Lower half of a robot vacuum's pull-out dust and water unit. Datum: robot's centre on the floor; x forward, z up (mm).

- Bay: front x -67, sides y ±113.4, shell radius 157.5. Rails at z 15.9 outside y ±108, back to x -103.
- A welded cover joins at z 47.5, with its roof at z 59; at the rear, within y ±17.3, a latch needs the joint down at z 43.5.
- Front inlet 56 x 15, z 21 to 36; rear emptying tunnel 48 x 18, z 21 to 39.
- Pump 15 x 14 at (-79, -100), kept dry, outlet downward; suction strainer at (-79, -82).
- Mop: four hooks slide on 10 rearward, ending at x -100, y ±60 and x -137, y ±35; lips z 9.4 to 11.1, float ±1.
- Dust 0.25 L, water 0.2 L, level visible.
- Dust side at 13 kPa vacuum; parcel drops.
- 200,000 a year.

Smoked polycarbonate shows the water level, is tough and welds well. The shape has many pockets, so it is moulded, with slides for the openings and hook channels.

The dust chamber is in the middle and the tank wraps round it. The wall between them is 1.6 mm. As a 44 mm strip under 13 kPa it sees 0.75 × 0.013 × 44² / 1.6² = 7.4 MPa. The tank's outer walls and the floor are 2 mm. The chamber's floor spans 69 mm and sees more, 0.75 × 0.013 × 69² / 2² = 12 MPa, a fifth of polycarbonate's yield stress of about 60 MPa.

Polycarbonate cracks from sharp corners when dropped. So in the chamber, the tank and the pump's pocket the walls run into the floors with a radius of 0.8 mm, half the thinnest wall. The upright corners where the chamber's side walls meet the front, and where the pump pocket's walls meet the tank's outer walls, have 1.5 mm at the joint, of which the draft leaves 1.1 mm at the floor.

Between the rails the floor drops to z 12.5. There the strainer draws from the lowest water, and a foot under the emptying tunnel joins the tank's two sides. They join only above z 18, so about 6 ml in the foot and the left side stays behind.

The pump stands in its own pocket, gripped by crossed ribs. A slot drains a leak on to the mop, but only from one corner: the ribs dam the other three, where water would otherwise stand at least 3 mm deep round the pump. So each of these has a 2 mm hole through the floor, at (-72, -93), (-72, -107) and (-86, -107), beside the pump's rounded corners. Four lugs below have 1.5 mm lips for the hooks, and the front pair is closed at the rear to stop them.

The joint dips under the latch on 45° ramps, so the welding force closes it there too.

The model, in build123d:

```python
"""Bin."""

from math import atan2, cos, degrees, dist, radians, sin, tan
from build123d import *

def polar(r, angle, centre=(0, 0)):
    return centre[0] + r * cos(radians(angle)), centre[1] + r * sin(radians(angle))


def bearing_to(a, b):
    return degrees(atan2(b[1] - a[1], b[0] - a[0]))


def pair(x, y):
    return [(x, y), (x, -y)]


SIDES = (1, -1)  # left, right
DRAFT = 0.7
PRESS = 0.06  # the ribs' grip on the pump
FLOOR_R, UPRIGHT_R = 0.8, 1.5  # of the inner corners; the draft leaves 1.1 of the upright ones at the floor
NECK_Y = 28
NECK_Z = (21, 36)
BIN_X, BIN_Y, BIN_R, BIN_WALL = -68.4, 112.3, 157.2, 2
BIN_Z = 16
SUMP_Z = 12.5
SEAM_Z = 47.5
DUST_Y, DUST_R, FOOT_Y, SUMP_Y = 68.5, 141, 34, 105  # 0.32 L of dust, 0.24 L of water
PORT = (24, 21, 39)  # half width, bottom, top
PUMP = (-79, -100)
POCKET = (-89.5, -88.5)
PUMP_SIZE = (15, 14)
LATCH_Z = 48.5
LATCH_TRAVEL = 3
LATCH_SPRING_X = -142.4
MOP_LUGS = ((-100, 60), (-137, 35))
LUG_LENGTH = 10
LUG_Z = (6.9, 8.4)


def rect(x0, x1, y0, y1, r=0):
    with BuildSketch() as sketch:
        with Locations(((x0 + x1) / 2, (y0 + y1) / 2)):
            Rectangle(abs(x1 - x0), abs(y1 - y0))
        if r:
            fillet(sketch.vertices(), r)
    return sketch.sketch


def disc(r, at=(0, 0)):
    with BuildSketch() as sketch:
        with Locations(at):
            Circle(r)
    return sketch.sketch


def brick_outline(x, y, r):
    return rect(-x / 2, x / 2, -y / 2, y / 2, r)


def pill(width, length, at=(0, 0)):
    """Round at both ends, its width along x."""
    with BuildSketch() as sketch:
        with Locations(at):
            SlotOverall(max(width, length), min(width, length), rotation=90 * (length > width))
    return sketch.sketch


def outline(corners):
    """A polygon; a third number rounds that corner."""
    area = sum(a[0] * b[1] - a[1] * b[0] for a, b in zip(corners, corners[1:] + corners[:1]))
    with BuildSketch() as sketch:
        Polygon(*[c[:2] for c in (corners if area > 0 else corners[::-1])], align=None)
        for x, y, r in (c for c in corners if len(c) > 2):
            fillet(sketch.vertices().sort_by_distance((x, y, 0))[0], r)
    return sketch.sketch


def rounded(sketch, r, *corners):
    face = sketch.face()
    return face.fillet_2d(r, [face.vertices().sort_by_distance((*c, 0))[0] for c in corners] or face.vertices())


def prism(sketch, z0, z1, draft=DRAFT):
    """The sketch at z0, drawn in by the draft on its way to z1."""
    way, solids = 1 if z1 > z0 else -1, []
    for face in sketch.faces():
        solid = Solid.extrude(Pos(0, 0, z0) * face, (0, 0, z1 - z0))
        if draft:
            walls = [f for f in solid.faces() if abs(f.normal_at().Z) < 0.5]
            solid = solid.draft(walls, Plane((0, 0, z0), z_dir=(0, 0, way)), draft)
        solids.append(solid)
    return solids[0] if len(solids) == 1 else Part(solids)


def along_x(sketch, x0, x1, draft=0):
    """The sketch is drawn in y and z."""
    return Plane.YZ.location * prism(sketch, x0, x1, draft)


def post(r, z0, z1, at=(0, 0), draft=DRAFT):
    plane = Plane((at[0], at[1], z0), x_dir=(0.6, 0.8, 0), z_dir=(0, 0, 1 if z1 > z0 else -1))
    height = abs(z1 - z0)
    return Solid.make_cone(r, r - height * tan(radians(draft)), height, plane) if draft else Solid.make_cylinder(r, height, plane)


def pad(sketch, z0, z1, draft=DRAFT):
    add(prism(sketch, z0, z1, draft))


def cut(*solids):
    add(list(solids), mode=Mode.SUBTRACT)


def pocket(sketch, z0, z1, draft=DRAFT):
    cut(prism(sketch, z0, z1, draft))


def hollow(sketch, z0, z1):
    """A pocket with its floor rounded into the walls."""
    with BuildPart() as room:
        pad(sketch, z0, z1)
        fillet(room.faces().sort_by(Axis.Z)[0].edges(), FLOOR_R)
    cut(room.part)


def posts(places, d, z0, z1, draft=DRAFT):
    return [post(d / 2, z0, z1, at, draft) for at in places]


def holes(places, d, z0, z1, draft=0):
    cut(*posts(places, d, z0, z1, draft))


def rib(a, b, z0, z1, root=1.5):
    return prism(Pos((a[0] + b[0]) / 2, (a[1] + b[1]) / 2) * Rot(0, 0, bearing_to(a, b)) * rect(-dist(a, b) / 2, dist(a, b) / 2, -root / 2, root / 2), z0, z1, 0.55)


def both(solid):
    return [solid, solid.mirror(Plane.XZ)]


def bin_outline(g=0):
    plan = disc(BIN_R - g) & rect(-170, BIN_X - g, g - BIN_Y, BIN_Y - g)
    return rounded(plan, 3.5 - g)


def dust_outline(g=0):
    return rounded(disc(DUST_R - g) & rect(-170, BIN_X - g, g - DUST_Y, DUST_Y - g), 12 - g, *pair(-128, DUST_Y))


def pump_outline(g=0):
    return rect(POCKET[0] + g, BIN_X - g, g - BIN_Y, POCKET[1] - g, 3.5 - g)


def water_outline(wall, dry_y=POCKET[1]):
    return bin_outline(wall) - dust_outline() - rect(POCKET[0], 0, -130, dry_y, 3.5)


def port_bore(g=0):
    half, low, high = PORT
    return along_x(rect(g - half, half - g, low + g, high - g, 1), -BIN_R - 1, 5.5 - DUST_R, DRAFT)


def inlet_bore():
    return along_x(rect(-NECK_Y, NECK_Y, *NECK_Z, 3), BIN_X + 3, BIN_X - 4)


def latch_block(g=0):
    return rect(-170, LATCH_SPRING_X + 6.2 + g, -17.3 - g, 17.3 + g)


def latch_notch():
    """The seam dips under the latch on ramps of 45 degrees, so that all of it closes under the welding force."""
    low, size = LATCH_Z - LATCH_TRAVEL - 2, latch_block().bounding_box().max
    half = size.Y + SEAM_Z + 1 - low
    return along_x(outline([(-size.Y, low), (size.Y, low), (half, SEAM_Z + 1), (-half, SEAM_Z + 1)]), -170, size.X)


def seam_step(g=0):
    """Locates the top on the bin."""
    return (bin_outline(1.05 - g / 4) - bin_outline(BIN_WALL + g)) & (rect(-170, POCKET[0] - 4 + g, 26 - g, 130) + rect(-170, POCKET[0] - 4 + g, -130, g - 26))


def lug_channels():
    """Where the mop's hooks run: the front pair is shut at its rear end."""
    (front, _), (rear, _) = MOP_LUGS
    ways = (front, BIN_X + 5), (rear + LUG_LENGTH + 0.5, -BIN_R - 5)
    return [both(along_x(rect(y, y + 5, LUG_Z[1], SUMP_Z + 0.05), *way, -0.55)) for (_, y), way in zip(MOP_LUGS, ways)]


corners = lambda g: [rect(POCKET[0] - g, 0, s * 130, -s * (POCKET[1] + g)) for s in SIDES]
wings = lambda g: (disc(DUST_R + 2 - g) & rect(-170, BIN_X - 0.8 - g, g - SUMP_Y, SUMP_Y - g)) - corners(g)
sump = wings(0) + (rect(-170, -130, -FOOT_Y, FOOT_Y) & disc(BIN_R - 1))
floor, grip = BIN_Z + BIN_WALL, Pos(*PUMP) * brick_outline(PUMP_SIZE[0] - PRESS, PUMP_SIZE[1] - PRESS, 0.5)
with BuildPart() as tub:
    pad(bin_outline(), SEAM_Z, BIN_Z)
    pad(sump, BIN_Z, SUMP_Z)
    hollow(rounded(dust_outline(1.6), UPRIGHT_R, *pair(BIN_X - 1.6, DUST_Y - 1.6)), SEAM_Z, SUMP_Z + BIN_WALL)
    hollow(rounded(water_outline(BIN_WALL), UPRIGHT_R, *pair(BIN_X - BIN_WALL, DUST_Y), (BIN_X - BIN_WALL, POCKET[1]), (POCKET[0], BIN_WALL - BIN_Y)), SEAM_Z, floor)
    # The foot and the wings start 1 higher, so that the rounding of the tank's floor doesn't overhang them
    hollow(rounded(rect(-170, -130, 2 - FOOT_Y, FOOT_Y - 2) & (disc(BIN_R - 3) - disc(DUST_R + 0.5)), UPRIGHT_R), floor + 1, SUMP_Z + BIN_WALL)  # the foot joins the two wings
    for wing in (wings(BIN_WALL) - rect(-170, 0, -DUST_Y - 0.6, DUST_Y + 0.6)).faces():
        hollow(rounded(wing, UPRIGHT_R), floor + 1, SUMP_Z + BIN_WALL)
    hollow(pump_outline(1.7), SEAM_Z, floor)
    add([rib(polar(-reach, a, PUMP), polar(reach, a, PUMP), floor - 0.5, floor + 10, 1.3) for a, reach in ((0, 9.3), (90, 10.5))])  # the pump's cradle
    cut(prism(grip, floor, floor + 2.9, 0), prism(grip, floor + 2.9, floor + 11, -2))
    holes([PUMP], 4.1, BIN_Z - 1, BIN_Z + 3)
    pocket(pill(5, 2, (PUMP[0] - 4, POCKET[1] - 3.3)), floor + 1, BIN_Z - 1, 0)  # drains one corner of the pump's pocket on to the mop
    holes([(PUMP[0] + u, PUMP[1] + v) for u, v in ((7, 7), (7, -7), (-7, -7))], 2, BIN_Z - 1, floor + 1)  # drain the other three, which the ribs dam
    for (x, y), end in zip(MOP_LUGS, (2, 0)):
        add(both(prism(rect(x - end, x + LUG_LENGTH, y - 2, y + 3.5), SUMP_Z + 0.5, LUG_Z[0])))
    pocket(seam_step(0.2), SEAM_Z, SEAM_Z - 1.2, 0)
    cut(latch_notch(), port_bore(), inlet_bore(), *[channel for two in lug_channels() for channel in two])

result = tub.part
```
